Four of these plain sheets lie at each end of a motor's stator stack and together form the register for an end cover with a spigot 102.97 mm across and 1.8 mm high. From the motor's axis, they follow the 110 mm square outline with 18 mm corner flutes and pass M6 screws at (-28.5, 48.5) and 3 mm rivets at (29.5, 48.5), each with its quarter turns. The neighbouring toothed sheet has pegs 2.5 mm across and 0.25 mm high at (±21, ±51.5), and the register must run true with the stator bore; 48,000 are used a year.

Four sheets of 0.5 mm make a 2 mm step, just deeper than the 1.8 mm spigot, so the cover lands on the flat face. The 103 mm bore is stamped with stock and ground in the bonded stack in the same holding as the stator bore. That makes the two concentric.

A progressive die suits 48,000 a year, and using the stator's own electrical steel keeps to one strip thickness. The pegs occupy only two sides of the toothed sheet, but I punch 2.7 mm holes on all four. The ring then goes on at any quarter turn, as long as the right side is up.

The 6.6 mm screw holes leave 1.45 mm of metal to the bore, nearly three sheet thicknesses. That is the narrowest web.

The model, in CadQuery:

```python
"""End lamination. Four at each end of the stack make the step that centres a bell; they take the last pegs at any quarter turn."""

import cadquery as cq

FRAME = 110
FLUTE_DEPTH, FLUTE_R, FRAME_EDGE_R = 18, 9.5, 3
TIE_ALONG, TIE_OUT = 28.5, 48.5
TIE_HOLE_D = 6.6
STEP_D = 103
POCKET_ALONG = 29.5
SHEET_T = 0.5
RIVET_HOLE_D = 3.1
LOCK_HOLE_D = 2.7
LOCK_ALONG = 21
LOCK_OUT = 51.5


def pinwheel(along, out):
    return [(along, out), (-out, along), (-along, -out), (out, -along)]


REAR_TIES = pinwheel(-TIE_ALONG, TIE_OUT)
RIVETS = pinwheel(POCKET_ALONG, TIE_OUT)
LOCK_HOLES = pinwheel(-LOCK_ALONG, LOCK_OUT) + pinwheel(LOCK_ALONG, LOCK_OUT)


def reach(edge):
    return max(abs(edge.Center().x), abs(edge.Center().y))


def frame_outline(thickness):
    """The square with fluted corners that the stator and both bells share."""
    return (
        cq.Workplane("XY")
        .rect(FRAME, FRAME)
        .extrude(thickness)
        .rarray(FRAME, FRAME, 2, 2)
        .rect(2 * FLUTE_DEPTH, 2 * FLUTE_DEPTH)
        .cutBlind(thickness)
        .edges("|Z")
        .filter(lambda e: reach(e) < FRAME / 2 - FRAME_EDGE_R)
        .fillet(FLUTE_R)
        .edges("|Z")
        .filter(lambda e: reach(e) > FRAME / 2 - FRAME_EDGE_R)
        .fillet(FRAME_EDGE_R)
    )


part = frame_outline(SHEET_T)
for spots, d in ((REAR_TIES, TIE_HOLE_D), (RIVETS, RIVET_HOLE_D), (LOCK_HOLES, LOCK_HOLE_D)):
    part = part.faces(">Z").workplane(origin=(0, 0, 0)).pushPoints(spots).hole(d)

result = part.faces(">Z").workplane(origin=(0, 0, 0)).hole(STEP_D)
```
